- Outer structural hoop at the top of a woven basket. With an inner hoop it grips the uprights and passes the load to the handle.
- The uprights' outer faces lie 87.4 mm from the axis, and the rim is 12 mm high.
- A thin strip, 0.6 mm thick, covers its outer face all the way round.
- Handle pivots are at 0° and 180°, at mid-height, each with a 3 mm rivet carrying up to 30 N upward.
- Tacks of 1.2 mm wire pass through at 15°, 45°, 75° and so on.
- The handle's legs pass 99 mm from the axis.
- Made by hand workers whose time is dear; a visible joint is acceptable at the back, near 90°.
- 10,000 needed each year, for indoor use.

Maple strip, steamed and curled, makes this hoop with its grain running round the rim. The uprights' grain runs vertically, so a split in one layer is crossed by the next.

The section is 12 × 2 mm with edges rounded at 0.5 mm. If this band alone took a rivet's 30 N, the bearing pressure would be 30 / (3 × 2) = 5 MPa. The 3.2 mm pivot holes sit at mid-height, with 4.4 mm of wood above and below, and are drilled after the rim is tacked together.

The ends overlap by 40°, centred at 90°, midway between the pivots. The tacks at 75° and 105° pass through both layers, about 8 mm from the ends.

I leave the ends at full thickness to save hand work. The upper layer rises 2.65 mm over the lower one and its cover strip, and leaves a visible step and an open wedge.

CAD program (CadQuery, mm):

```python
"""Rim band."""

from math import acos, cos, degrees, radians, sin, tan
import cadquery as cq

FLOOR_D = 176
NOTCH_DEPTH = 2.4
UPRIGHT_T, RED_T = 1.2, 0.6
WALL_T = UPRIGHT_T + RED_T
WALL_IN = FLOOR_D / 2 - NOTCH_DEPTH
WALL_OUT = WALL_IN + WALL_T
BAND_W, BAND_EDGE_R = 12, 0.5
RIM_BAND_T = 2
INNER_BAND_T = 1.5
TRIM_T = RED_T
RIM_IN = WALL_IN - INNER_BAND_T
RIM_OUT = WALL_OUT + RIM_BAND_T + TRIM_T
LAP = 40  # degrees; two tacks go through it, one near each end
LAP_GAP = 0.05
KNEE_OFFSET = 40  # the bend at the top of the ramp is this much tighter than the hoop
RIM_STEP = RIM_BAND_T + TRIM_T + LAP_GAP
RIM_LAP_AT = 90
PIVOT_ANGLES = (0, 180)
PIVOT_HOLE = 3.2  # in the wall, drilled in one pass through the tacked rim
RIM_GRIP = RIM_OUT - RIM_IN


def polar(r, angle):
    """A point at radius r and an angle in degrees."""
    return (r * cos(radians(angle)), r * sin(radians(angle)))


def hoop_line(r, step, lap_at):
    """Centre line of a lapped hoop: an arc at r, a ramp, and an arc at r + step."""
    ramp = degrees(acos(KNEE_OFFSET / (KNEE_OFFSET + step)))
    start = lap_at - LAP / 2
    first = 360 - ramp
    return (
        cq.Workplane("XY")
        .moveTo(*polar(r, start))
        .threePointArc(polar(r, start + first / 2), polar(r, start + first))
        .polarLine(KNEE_OFFSET * tan(radians(ramp)), start + first + 90)
        .tangentArcPoint(polar(r + step, start), relative=False)
        .threePointArc(polar(r + step, lap_at), polar(r + step, lap_at + LAP / 2))
        .wire()
    )


def rim_line(depth):
    """Centre line of a strip that lies so deep under the cover strip's outer face."""
    return hoop_line(RIM_OUT - depth, RIM_STEP, RIM_LAP_AT)


depth = TRIM_T + RIM_BAND_T / 2
line = rim_line(depth)
start = RIM_LAP_AT - LAP / 2

section = cq.Sketch().rect(RIM_BAND_T, BAND_W).vertices().fillet(BAND_EDGE_R)
section_plane = cq.Plane(
    origin=(*polar(RIM_OUT - depth, start), 0),
    xDir=(*polar(1, start), 0),
    normal=(*polar(1, start + 90), 0),
)
strip = cq.Workplane(section_plane).placeSketch(section).sweep(line)

for angle in PIVOT_ANGLES:
    drill = (
        cq.Workplane("YZ", origin=(RIM_OUT, 0, 0))
        .circle(PIVOT_HOLE / 2)
        .extrude(-2 * RIM_GRIP)
        .rotate((0, 0, 0), (0, 0, 1), angle)
    )
    strip = strip.cut(drill)

result = strip
```
